This housing guides a lens slide, 43.5 mm wide and 71 mm high, over 3.5 mm up and down from the middle; the moving parts weigh up to 1.3 kg, mostly 33 mm in front of the guides, and the drive pushes with 18 N. From the middle, two fixed crossed roller rails, 5.5 × 6 × 60 mm, stand at x = ±25.7 with M2.5 threads at y = ±7.5 and ±22.5, and need sideways preload. A voice coil magnet, 22 mm across with M4 threads at x = ±18, hangs from the top, an encoder head with M3 threads at x = 11.5 stands at the bottom, and an adjustable M12 × 0.5 balance tube comes in from below at x = 0. Behind lies a plate with M4 clearance holes at (±34, ±26) and 4 mm slip holes at (±34, 0). The rails' seats lie 23 mm in front of this plate, the axes of magnet and tube 11.5 mm, and the encoder head's two threads 4 mm to either side of that depth. The magnet also has a 3 mm slip hole in its middle for a centring pin, and a 4 mm lead comes in from the left at y = -14; 20 are needed a year.

Guides, motor and encoder must keep their places to each other, so one block holds them all: 6061-T6, 80 × 86 × 28 mm, milled, tumbled and anodised.

It is open at the back, where slide, guides and motor go in. At the front a 5 mm lip frames a window 44.5 × 80 mm. The slide then has 4.5 mm at each end for its 3.5 mm of travel. The fixed rails hang behind the lip on screws from the front. Their counterbores leave only 0.8 mm to the window, the price of a narrow housing.

One side wall stands 0.25 mm clear of its rail, and four M3 set screws through it press the rails together. The other rail lies against its wall. Four more M3 holes near the ends take stop screws. Top and bottom walls are 3 mm, enough for 18 N. The back has the M4 threads and two pressed dowels.

The model, in FreeCAD:

```python
"""Focus housing: X across, Y up, Z toward the front.

Z = 0 is the rear of the 12 mm plate behind it, so the housing's back lies at Z = 12.
"""

import FreeCAD as App
import Part
from FreeCAD import Vector

FINE = {12: 0.5, 14: 1.5}
PITCH = {2: 0.4, 2.5: 0.45, 3: 0.5, 4: 0.7, 5: 0.8, 6: 1, 8: 1.25, **FINE}
CLEAR = {2: 2.4, 2.5: 2.9, 3: 3.4, 4: 4.5, 5: 5.5, 6: 6.6}
SINK = {2.5: 5.3, 3: 6, 4: 7.5, 5: 9.5, 6: 11}
CONE = 2.24  # countersunk head over thread size, ISO 10642
DOWEL_IN = 6
DOWEL_TIGHT = 3.98
PIN_TIGHT = 2.98
FOCUS_ADAPTER_T = 12
FOCUS_W, FOCUS_H, FOCUS_D, FOCUS_STEP, FOCUS_BOLT = 80, 86, 28, (36, 32), (34, 26)
FOCUS_FACE = FOCUS_ADAPTER_T + FOCUS_D
FOCUS_LIP = 5
FOCUS_ROOM = 40
SLIDE_W = 43.5
FACE_HOLE_X = 32
ROLLER_RAIL = (5.5, 60, 6)
ROLLER_X = 25.7
ROLLER_HOLES = (-22.5, -7.5, 7.5, 22.5)
ROLLER_Z = FOCUS_FACE - FOCUS_LIP - ROLLER_RAIL[2] / 2
STOP_Y = 36.7
VOICE_Z = 23.5
POT_SCREW = 18
BALANCE = (12, 32)
FOCUS_HEAD_X = 11.5
FOCUS_HEAD_SCREW = 4
HOUSING_DOWEL = (34, 0)
UP = (0, 0, 1)
DOWN = (0, 0, -1)
RIGHT = (1, 0, 0)
BACK = (0, 1, 0)
FRONT = (0, -1, 0)
SIDES = (1, -1)


def four(x, y):
    return [(a * x, b * y) for a in SIDES for b in SIDES]


def diagonal(x, y):
    return [(x, y), (-x, -y)]


def facing(normal, points):
    """Points on a face, each with the outward normal of the face."""
    return [(Vector(*point), Vector(*normal)) for point in points]


def level(z, points, normal=UP):
    return facing(normal, [(x, y, z) for x, y in points])


def block(x, y, z):
    """A box between three pairs of limits."""
    return Part.makeBox(abs(x[1] - x[0]), abs(y[1] - y[0]), abs(z[1] - z[0]), Vector(min(x), min(y), min(z)))


def pocket(shape, x, y, z, radius):
    """A milled pocket between three pairs of limits, with round upright corners."""
    tool = block(x, y, z)
    upright = [e for e in tool.Edges if abs(e.tangentAt(e.FirstParameter).z) > 0.9]
    return shape.cut(tool.makeFillet(radius, upright))


def drill(shape, places, diameter, depth):
    for point, normal in places:
        shape = shape.cut(Part.makeCylinder(diameter / 2, depth, point, normal * -1))
    return shape


def tap(shape, places, size, depth, pitches=3):
    """A blind thread; the core hole runs so many pitches deeper."""
    shape = drill(shape, places, size, depth)
    return drill(shape, places, size - PITCH[size], depth + pitches * PITCH[size])


def counterbore(shape, places, size, sink, depth):
    shape = drill(shape, places, CLEAR[size], depth)
    return drill(shape, places, SINK[size], sink)


def countersink(shape, places, size, depth):
    shape = drill(shape, places, CLEAR[size], depth)
    return mouth(shape, places, CLEAR[size], CONE * size)


def mouth(shape, places, diameter, outer):
    for point, normal in places:
        shape = shape.cut(Part.makeCone(outer / 2, diameter / 2, (outer - diameter) / 2, point, normal * -1))
    return shape


def prism(z, points, height):
    corners = [Vector(x, y, z) for x, y in points]
    return Part.Face(Part.makePolygon(corners + corners[:1])).extrude(Vector(0, 0, height))


FOCUS_LEAD_Y = -14
POT_SCREWS = facing(BACK, [(side * POT_SCREW, FOCUS_H / 2, VOICE_Z) for side in SIDES])
HEAD_SCREWS = facing(FRONT, [(FOCUS_HEAD_X, -FOCUS_H / 2, VOICE_Z + side * FOCUS_HEAD_SCREW) for side in SIDES])
BALANCE_AT = facing(FRONT, [(0, -FOCUS_H / 2, VOICE_Z)])

back, lip, wall = FOCUS_ADAPTER_T, FOCUS_FACE - FOCUS_LIP, ROLLER_X + ROLLER_RAIL[0] / 2
window = SLIDE_W / 2 + 0.5

housing = block((-FOCUS_W / 2, FOCUS_W / 2), (-FOCUS_H / 2, FOCUS_H / 2), (back, FOCUS_FACE))
for a, b in four(1, 1):
    housing = pocket(housing, (a * FOCUS_STEP[0], a * FOCUS_W), (b * FOCUS_STEP[1], b * FOCUS_H), (ROLLER_Z - 7, FOCUS_FACE), 2.2)
    relief = [(a * x, b * y) for x, y in ((window, 26), (FOCUS_STEP[0], 39), (FOCUS_STEP[0], FOCUS_H), (window, FOCUS_H))]
    housing = housing.cut(prism(FOCUS_FACE - 0.5, relief, 1))
housing = pocket(housing, (-wall, wall + 0.25), (-FOCUS_ROOM, FOCUS_ROOM), (back, lip), 4.2)
housing = pocket(housing, (-window, window), (-FOCUS_ROOM, FOCUS_ROOM), (lip, FOCUS_FACE), 3.2)
housing = pocket(housing, (-FOCUS_W, 0), (FOCUS_LEAD_Y - 3.5, FOCUS_LEAD_Y + 3.5), (back, back + 6), 3)  # way of the lead
housing = counterbore(housing, level(FOCUS_FACE, [(side * ROLLER_X, y) for side in SIDES for y in ROLLER_HOLES]), 2.5, 2.5, FOCUS_LIP)
housing = tap(housing, level(back, four(*FOCUS_BOLT), DOWN), 4, 10)
housing = drill(housing, level(back, diagonal(*HOUSING_DOWEL), DOWN), DOWEL_TIGHT, DOWEL_IN + 1.5)
housing = drill(housing, level(FOCUS_FACE, [(FACE_HOLE_X, y) for y in ROLLER_HOLES]), 2.05, 4)
housing = drill(housing, facing(RIGHT, [(FOCUS_W / 2, y, ROLLER_Z) for y in ROLLER_HOLES]), 3, FOCUS_W / 2 - wall)  # preload screws
for side, end in four(1, 1):
    housing = drill(housing, facing((side, 0, 0), [(side * FOCUS_STEP[0], end * STOP_Y, ROLLER_Z)]), 3, FOCUS_STEP[0] - wall + 2)
housing = drill(housing, POT_SCREWS, CLEAR[4], FOCUS_H / 2)
housing = drill(housing, facing(BACK, [(0, FOCUS_H / 2, VOICE_Z)]), PIN_TIGHT, FOCUS_H / 2)  # centres the field pot
housing = countersink(housing, HEAD_SCREWS, 3, FOCUS_H / 2)
housing = drill(housing, BALANCE_AT, BALANCE[0], FOCUS_H / 2)

result = housing.removeSplitter()
Part.show(result)
```
